A 5.4 kg battery pack slides into a drone from the tail, many times a day. This part is the floor it slides on.

- Datum: x = 0 at the rear crossbar's centre, forward positive; z = 0 on top of the crossbars, where the part rests.
- Crossbars at x = 0 and 240 mm, 6.35 mm thick. M3 screws come up through them at y = ±55 mm.
- They stand in frames with openings 162 mm wide.
- In front, a bracket's rear face at x = 306.6 mm has M3 threads at y = ±21, z = 9 mm.
- The pack is 152.5 mm wide at its foot. It runs on three ribs, 2.8 mm wide and 2.2 mm high, at y = 0 and ±67 mm, and must be guided sideways.
- Behind x = −3.2 mm, only the space from 40 to 62 mm on each side of the middle is free. Nearer the middle, the pack's two latches turn on the rear crossbar's back face.
- Touchdown presses the pack down with 920 N.
- 400 a year, low mass.

One sheet can be floor, side guides and front fixing. I use 1.21 mm 5052, because it takes a 1.3 mm inside bend where 7075-T6 would crack.

The side lips are 14 mm high. They guide the pack with about 0.6 mm each side and act as beams between the crossbars. Ignoring the pack's own stiffness, 760 N falls on that span: 760 × 240 / 8 = 23 N·m on about 127 mm³, or 180 MPa. 5052-H32 typically yields near 193, but only about 160 is guaranteed, and at that the lips alone bear 160 × 127 × 8 / 240 = 680 N. The pack must carry the other 80 N, and it does: its closed case, 74 mm high with 2 mm plastic walls, has a bending stiffness of about 2300 MPa × 900 000 mm⁴, some 20 times the tray's 70 000 MPa × 1400 mm⁴, so it takes most of the load itself.

Six windows save mass and leave solid strips under all three ribs. Press nuts take the M3 screws; they stand 1.5 mm high, under the ribs' 2.2 mm. At the rear, two ears carry the sheet 4 mm further aft, as those nut holes would otherwise lie 1.1 mm from the edge. The front tab is 56 mm wide, and the floor and lips stop 6 mm short of it, so that its bend lies ahead of the floor's edge and needs no relief cuts.

CAD program (FreeCAD, mm):

```python
"""Battery tray. Here x = 0 lies 130 mm ahead of the rear crossbar's centre; z = 0 is the top of the crossbars."""

import math

import FreeCAD as App
import Part
from FreeCAD import Vector

M3_CLEAR = 3.4
CLINCH_HOLE = 4.2
BULKHEAD_X = (110, -130)
BULKHEAD_T = 6.35
BELLY_SCREW_Y = 55
TRAY_T, TRAY_R, TRAY_HALF, TRAY_LIP, TRAY_TAB_H, TRAY_TAB_HALF, TRAY_TAB_SCREW = 1.21, 1.3, 78.2, 14, 14, 28, 9
CASE_L = 290
BAY_X = BULKHEAD_X[1] - BULKHEAD_T / 2
CASE_X = BAY_X + 1
PLUG_FLANGE = 2
PLUG_GAP = 0.8
SOCKET_L = 16
SOCKET_SCREW_Y = 21
SOCKET_X = CASE_X + CASE_L + PLUG_FLANGE + PLUG_GAP + SOCKET_L
TRAY_TAB_X = SOCKET_X - TRAY_T
FORE = Vector(1, 0, 0)


def pair(spot):
    return [(spot[0], spot[1]), (spot[0], -spot[1])]


def panel(length, width, r, at):
    box = Part.makeBox(length, width, TRAY_T, Vector(at[0] - length / 2, at[1] - width / 2, 0))
    return box.makeFillet(r, [e for e in box.Edges if e.BoundBox.ZLength > TRAY_T / 2])


TRAY_FRONT = TRAY_TAB_X - 6
SOCKET_YS = (SOCKET_SCREW_Y, -SOCKET_SCREW_Y)
TRAY_WINDOWS = [((x, y), (104, 50)) for x in (-67, 47) for y in (-33, 33)] + [((140, y), (42, 50)) for y in (-33, 33)]
TRAY_NUTS = [spot for x in BULKHEAD_X for spot in pair((x, BELLY_SCREW_Y))]
TRAY_WINDOW_R = 8
TRAY_EARS = [panel(8, 11, 2, spot) for spot in pair((BAY_X, BELLY_SCREW_Y))]


def bent(corner, reach, height, on):
    """A flange, seen along its bend."""
    outer = TRAY_R + TRAY_T
    inside = corner - TRAY_T
    cx, cy = corner - outer, outer  # centre of the bend
    s = math.sqrt(0.5)
    a, b = Vector(reach, 0, 0), Vector(cx, 0, 0)
    c, d = Vector(corner, cy, 0), Vector(corner, height, 0)
    e, f = Vector(inside, height, 0), Vector(inside, cy, 0)
    g, h = Vector(cx, TRAY_T, 0), Vector(reach, TRAY_T, 0)
    section = Part.Face(Part.Wire([
        Part.LineSegment(a, b).toShape(),
        Part.Arc(b, Vector(cx + outer * s, cy - outer * s, 0), c).toShape(),
        Part.LineSegment(c, d).toShape(),
        Part.LineSegment(d, e).toShape(),
        Part.LineSegment(e, f).toShape(),
        Part.Arc(f, Vector(cx + TRAY_R * s, cy - TRAY_R * s, 0), g).toShape(),
        Part.LineSegment(g, h).toShape(),
        Part.LineSegment(h, a).toShape(),
    ]))
    return section.transformed(on.toMatrix())


# section x along y, section y along z
across = App.Placement(Vector(BAY_X, 0, 0), App.Rotation(Vector(1, 1, 1), 120))
# section x along x, section y along z
along = App.Placement(Vector(0, TRAY_TAB_HALF, 0), App.Rotation(Vector(1, 0, 0), 90))

side = bent(TRAY_HALF, 0, TRAY_LIP, across).extrude(FORE * (TRAY_FRONT - BAY_X))
other_side = side.mirror(Vector(0, 0, 0), Vector(0, 1, 0))
tab = bent(TRAY_TAB_X + TRAY_T, TRAY_FRONT - 1, TRAY_TAB_H, along).extrude(Vector(0, -2 * TRAY_TAB_HALF, 0))
tray = side.multiFuse([other_side, tab] + TRAY_EARS).removeSplitter()

cuts = [panel(*size, TRAY_WINDOW_R, at) for at, size in TRAY_WINDOWS]
cuts += [Part.makeCylinder(CLINCH_HOLE / 2, TRAY_T + 2, Vector(x, y, -1)) for x, y in TRAY_NUTS]
cuts += [Part.makeCylinder(M3_CLEAR / 2, TRAY_T + 2, Vector(TRAY_TAB_X - 1, y, TRAY_TAB_SCREW), FORE) for y in SOCKET_YS]
tray = tray.cut(cuts).removeSplitter()

result = tray
Part.show(result)
```
